This is the end skin of a robot cart's cabinet, on the side where the arm pulls the drawers out. Measure y from the cabinet's front face and z from the floor.

The cabinet is 951 deep. The skin may fill z 135 to 1,061 and must turn both corners to meet the side skins, which begin 32 in from the end face. Drawers pass through at y 122 to 550, z 223 to 964. Behind y 625 to 823, z 235 to 930 we need access to the electrics; a flat cover goes over it, on M5 screws at y 604 and 846, z 225, 582 and 940.

The welded frame offers M5 threads at y 58 and 893, z 220, 380, 595, 812, 1,015, and at y 475.5, z 160 and 1,031. The side skins' M5 nuts are at y 18 and 933, z 160, 380, 595, 812, 1,030.

60 a year, amid coolant splash.

One sheet can close the end and both corners, so I fold a shallow U from 2 mm DC01: a 951 mm web with a 31 mm flange at each side. The flanges stop 1 mm short of the side skins, which leaves an even seam, and they stiffen the long edges. At 60 a year, laser and press brake need no tooling. Powder coat keeps the coolant off.

The skin runs from z 135 to 1,060, 1 mm under its limit. The drawer opening is y 88 to 585 and z 195 to 975, at least 11 mm clear of everything that passes. The access opening takes exactly the area asked for. A 40 mm strip stays between the two, and all window corners have a 4 mm radius.

The 22 fixing holes are 6.6 mm for M5, so a welded frame may be 0.8 mm out at any thread. The cover's six screws would find only 2 mm of sheet, so those holes are 6.4 mm, for pressed-in nuts.

The part in FreeCAD (millimetres):

```python
"""Robot end."""

import FreeCAD as App
import Part
from FreeCAD import Vector

DEPTH = 951
CASTER_H, BASE_T = 110, 20
FLOOR = CASTER_H + BASE_T
DECK_TOP, DECK_T = 1081, 20
FRAME_TOP = DECK_TOP - DECK_T
SHEET = 2
TUBE = 60
POST_Y = 58
RAIL_W = 30
RAIL_Y = 18
SEAM_X = SHEET + RAIL_W
SKIN_Z = (135, FRAME_TOP - 1)
SKIN_SCREWS = (160, 380, 595, 812, 1030)
POST_SCREWS = (220, 380, 595, 812, 1015)
RAIL_SCREWS = (FLOOR + TUBE / 2, FRAME_TOP - TUBE / 2)
DRAWER_WINDOW = (88, 585, 195, 975)
SERVICE_WINDOW = (625, 823, 235, 930)
SERVICE_SCREWS = [(y, z) for y in (604, 846) for z in (225, 582, 940)]
CLEAR = {2.5: 2.9, 3: 3.4, 4: 4.5, 5: 5.5, 6: 6.6, 8: 9, 10: 11}
CLINCH_HOLE = 6.4  # for a self-clinching nut M5
X = Vector(1, 0, 0)


def holes(d, points):
    """Cutters through the end sheet at points (y, z)."""
    return [Part.makeCylinder(d / 2, SHEET + 2, Vector(-SHEET - 1, y, z), X) for y, z in points]


def oblong(y0, y1, z0, z1, r):
    """A cutter through the end sheet for a window with rounded corners."""
    box = Part.makeBox(SHEET + 2, y1 - y0, z1 - z0, Vector(-SHEET - 1, y0, z0))
    return box.makeFillet(r, [e for e in box.Edges if e.BoundBox.XLength > 1])


def fold(inset, r):
    """A block from the flange ends to the end sheet, inset from its outside, with the two bends rounded."""
    x0 = 1 - SEAM_X
    box = Part.makeBox(-inset - x0, DEPTH - 2 * inset, SKIN_Z[1] - SKIN_Z[0], Vector(x0, inset, SKIN_Z[0]))
    bends = [e for e in box.Edges if e.BoundBox.ZLength > 1 and abs(e.CenterOfMass.x + inset) < 0.01]
    return box.makeFillet(r, bends)


SKIN_HOLES = [(y, z) for y in (RAIL_Y, DEPTH - RAIL_Y) for z in SKIN_SCREWS]
END_HOLES = [(y, z) for y in (POST_Y, DEPTH - POST_Y) for z in POST_SCREWS] + [(DEPTH / 2, z) for z in RAIL_SCREWS]

# the inner radius is one thickness
part = fold(0, 2 * SHEET).cut(fold(SHEET, SHEET))

cutters = [oblong(*window, 4) for window in (DRAWER_WINDOW, SERVICE_WINDOW)]
cutters += holes(CLEAR[6], SKIN_HOLES + END_HOLES)
cutters += holes(CLINCH_HOLE, SERVICE_SCREWS)

result = part.cut(cutters)
Part.show(result)
```
